The case locates a motor and gear train beside a toy's leg shaft, and a lid closes it. Positions are x, z from the shaft's axis, with depth measured from the lid's joint toward the motor. Two 2 mm gear pins stand at (-3.0, 15.4) and (7.9, 12.7), with wheels of 18.7 mm. The motor's axis is at (-13.3, 19.5) and its face at depth 12.5. It is 25 mm long, 20.1 mm across and 15.1 mm over its flats, with a 6.1 mm boss. A 9.4 mm journal turns on the shaft's axis near that depth. From there to the joint a clutch spring and its seat, up to 10.5 mm across, turn with the shaft. The shaft's own gear, 26.2 mm across, turns in the lid, 0.8 mm beyond the joint. The lid's screws are at (-21.4, 18.4) and (16.4, -3.6). A sensor board lies at depth 37.5, with screws at (6.4, 13.2) and (3.2, 21). The body has a boss at x 11.6, z 0, depth 17.6. Up to 17 N acts on the end of the first pin, and 17 N on the body's screw. Grease must stay in. 200,000 a year.

Gear centres matter most, so one moulding holds the motor, both pins and the shaft's journal. ABS is stiff enough and moulds accurately. The loads are small: the first pin's end sits 1.3 mm deep, and 17 N on 2 x 1.3 mm is 6.5 MPa.

The gear chamber follows the wheels with 0.4 mm to spare and 1 mm walls, which thin to 0.6 mm in one corner, where the spring's room opens to the gears beside the first pin. Its floor is 1.4 mm thick. Behind it a sleeve 11 mm long holds the motor, and the motor's flats keep it from turning. Two posts run back to the sensor board, which then also holds the motor in.

The second pin's boss is cut to a half, to clear the neighbouring wheel. One lid screw goes into a boss outside the chamber, tied in by a 2.6 mm web. A lug 2.4 mm thick takes the screw into the body. The case is parted at the lid's joint, so chamber and pin holes lie in one core. The lug's screw hole runs across the draw, and needs a side core.

The model, in FreeCAD:

```python
"""Gear case. The origin is on the shaft's axis; y runs along it toward the lid, whose joint is at y = 18, so a depth from the joint is 18 - y."""

import math
import FreeCAD as App
import Part
from FreeCAD import Vector

DRAFT, LEAST_DRAFT = 0.75, 0.55
SHELL_CLEAR = 2.9
SMALL_PILOT = 1.75
SMALL_BOSS = 4.6
FINE = 0.5
COARSE = 0.7
PINION = 9
WHEEL = 36
SHIFT = 0.3
CLOSER = 0.15
FINE_CENTRES, COARSE_CENTRES = (module * ((PINION + WHEEL) / 2 - CLOSER) for module in (FINE, COARSE))
MAIN_ANGLE, MOTOR_ANGLE, IDLER_ANGLE = 101, 158, -14  # the main pin seen from the axis, the others from the main pin
PIN_D = 2
PIN_FOOT = 6.2
MOTOR_Y, FLOOR_Y, JOINT_Y, CASE_WALL, CASE_PLATE, GEAR_ROOM, MOTOR_ROOM = 5.5, 6.9, 18, 1, 1.2, 0.4, 0.22
GEAR_Y = (7.6, 11.6, 13.8)  # underside of the three compound gears
SHAFT_ROOM = 10.9
JOURNAL_D = 9.4
RUNNING = 0.2
LID_SCREWS = [(-21.4, 18.4), (16.4, -3.6)]
LID_BOSS_LENGTH, LID_BOSS_WEB, LID_BOSS_WEB_ANGLE = 7.2, (5, 2.6), 120  # the second screw's boss stands outside the case; a web ties it to the lug
SENSOR_SCREWS = [(6.4, 13.2), (3.2, 21)]
CASE_LUG = (11.6, 0.4)
LUG_T = 2.4
LUG_WIDTH = 10
LUG_RIM = 3.2
DC_MOTOR_D = 20.1
DC_MOTOR_FLATS = 15.1
DC_MOTOR_BODY = 25
DC_MOTOR_BOSS = 6.1


def tan(angle):
    return math.tan(math.radians(angle))


def polar(radius, angle, centre=(0, 0)):
    return centre[0] + radius * math.cos(math.radians(angle)), centre[1] + radius * math.sin(math.radians(angle))


MAIN_PIN = polar(COARSE_CENTRES, MAIN_ANGLE)
IDLER_PIN = polar(FINE_CENTRES, IDLER_ANGLE, MAIN_PIN)
MOTOR_AT = polar(FINE_CENTRES, MOTOR_ANGLE, MAIN_PIN)
SENSOR_Y = MOTOR_Y - DC_MOTOR_BODY
X, Y, Z = Vector(1, 0, 0), Vector(0, 1, 0), Vector(0, 0, 1)
FAR = 200


def peg(at, along, d, length, draft=0):
    """A round post or pin of diameter d at its start; it grows by the draft, or shrinks if that is negative."""
    if draft:
        return Part.makeCone(d / 2, d / 2 + length * tan(draft), length, at, along)
    return Part.makeCylinder(d / 2, length, at, along)


def pilot(at, along, d, depth):
    """The hole for a thread-forming screw."""
    return peg(at, along, d, depth, -LEAST_DRAFT)


def block(at, along, across, size, length, draft):
    """The same with four sides: size[0] lies across."""
    ends = []
    for reach in (0, length):
        middle, grow = at + along * reach, reach * tan(draft)
        a = across * (size[0] / 2 + grow)
        b = along.cross(across) * (size[1] / 2 + grow)
        ends.append(Part.makePolygon([middle - a - b, middle + a - b, middle + a + b, middle - a + b, middle - a - b]))
    return Part.makeLoft(ends, True, True)


def beyond(at, normal):
    """All that lies on the side that the plane faces."""
    box = Part.makeBox(2 * FAR, 2 * FAR, FAR, Vector(-FAR, -FAR, 0))
    return box.transformed(App.Placement(at, App.Rotation(Z, normal)).toMatrix())


def wheel_radius(module):
    return module * (WHEEL / 2 + 1 - SHIFT)


def at_y(spot, y):
    return Vector(spot[0], y, spot[1])


def motor_outline(y, to, grow, draft):
    at, along = at_y(MOTOR_AT, y), Y * math.copysign(1, to - y)
    barrel = peg(at, along, DC_MOTOR_D + 2 * grow, abs(to - y), draft)
    return barrel.common(block(at, along, X, (DC_MOTOR_D + 10, DC_MOTOR_FLATS + 2 * grow), abs(to - y), draft))


def gear_chamber(y, to, wall, draft):
    """The outline of the case's walls around the wheels, from y on."""
    wheel = 2 * (wheel_radius(FINE) + GEAR_ROOM + wall)
    return [peg(at_y(pin, y), Y, wheel, to - y, draft) for pin in (MAIN_PIN, IDLER_PIN)]


OUTPUT_ROOM = 2 * (wheel_radius(COARSE) + GEAR_ROOM)
LID_EAR = SMALL_BOSS + 0.4


def lug(spot):
    """A plate that runs from the case's joint along y, to beyond its screw."""
    reach, way = abs(spot[1] - JOINT_Y), math.copysign(1, spot[1] - JOINT_Y)
    middle = spot[0] - math.copysign(LUG_WIDTH / 2 - LUG_RIM - 0.5, spot[0])
    return block(Vector(middle, JOINT_Y, LUG_T / 2), Y * way, X, (LUG_WIDTH, LUG_T + 2 * reach * tan(0.5)), reach + LUG_RIM, -0.5)


def lug_hole(spot):
    return peg(Vector(spot[0], spot[1], LUG_T + 0.1), -Z, SHELL_CLEAR, LUG_T + 0.2, DRAFT)


# the motor's sleeve and its part of the gear chamber's wall are one
sleeve = 11
case = motor_outline(MOTOR_Y - sleeve, JOINT_Y, CASE_WALL + MOTOR_ROOM - sleeve * tan(DRAFT), DRAFT)
toward = at_y(polar(1, LID_BOSS_WEB_ANGLE), 0)
case = case.multiFuse([
    *gear_chamber(MOTOR_Y, JOINT_Y, CASE_WALL, DRAFT),
    peg(Vector(0, MOTOR_Y, 0), Y, SHAFT_ROOM + 2 * CASE_WALL, JOINT_Y - MOTOR_Y, 0.5),
    peg(Vector(0, JOINT_Y, 0), -Y, OUTPUT_ROOM + 2 * CASE_WALL, CASE_PLATE),
    peg(at_y(LID_SCREWS[1], JOINT_Y), -Y, LID_EAR, LID_BOSS_LENGTH, -DRAFT),
    lug(CASE_LUG),
    block(at_y(LID_SCREWS[1], JOINT_Y) + toward * (LID_BOSS_WEB[0] / 2), -Y, toward, LID_BOSS_WEB, LID_BOSS_LENGTH, -DRAFT),
    *[peg(at_y(spot, SENSOR_Y), Y, SMALL_BOSS - 0.2, MOTOR_Y - SENSOR_Y + 0.5, 0.5) for spot in SENSOR_SCREWS],
]).removeSplitter()

for hole in [
    lug_hole(CASE_LUG),
    *[pilot(at_y(spot, SENSOR_Y), Y, SMALL_PILOT, 9) for spot in SENSOR_SCREWS],
    motor_outline(FLOOR_Y, JOINT_Y, MOTOR_ROOM, DRAFT),
    *gear_chamber(FLOOR_Y, JOINT_Y, 0, DRAFT),
    motor_outline(MOTOR_Y, SENSOR_Y, 0.05, LEAST_DRAFT),
    peg(Vector(0, FLOOR_Y, 0), Y, SHAFT_ROOM, JOINT_Y - FLOOR_Y, 0.5),
    peg(Vector(0, MOTOR_Y, 0), Y, JOURNAL_D + RUNNING, FLOOR_Y - MOTOR_Y),
    peg(at_y(polar(SHAFT_ROOM / 2, MAIN_ANGLE - 22), FLOOR_Y), Y, SHAFT_ROOM - 1, JOINT_Y - FLOOR_Y, 0.5),  # opens the spring's room to the gears
    peg(at_y(MOTOR_AT, MOTOR_Y), Y, DC_MOTOR_BOSS + 0.1, 2),
]:
    case = case.cut(hole)
case = case.removeSplitter()

away = (at_y(IDLER_PIN, 0) - at_y(MAIN_PIN, 0)).normalize()
idler_boss = peg(at_y(IDLER_PIN, FLOOR_Y), Y, SMALL_BOSS, GEAR_Y[1] - FLOOR_Y - 0.1, -DRAFT)
case = case.multiFuse([
    peg(at_y(LID_SCREWS[0], JOINT_Y), -Y, SMALL_BOSS, JOINT_Y - FLOOR_Y, 0.5),
    idler_boss.common(beyond(at_y(IDLER_PIN, FLOOR_Y), away - Y * tan(1))),  # half a boss, clear of the first wheel
    *[peg(at_y(pin, FLOOR_Y), Y, SMALL_BOSS + 0.2, GEAR_Y[0] - FLOOR_Y - 0.1) for pin in (MAIN_PIN, IDLER_PIN)],
]).removeSplitter()

for spot in LID_SCREWS:
    case = case.cut(pilot(at_y(spot, JOINT_Y), -Y, SMALL_PILOT, 6))
for pin in (MAIN_PIN, IDLER_PIN):
    case = case.cut(peg(at_y(pin, PIN_FOOT), Y, PIN_D, 6))

result = case.removeSplitter()
Part.show(result)
```
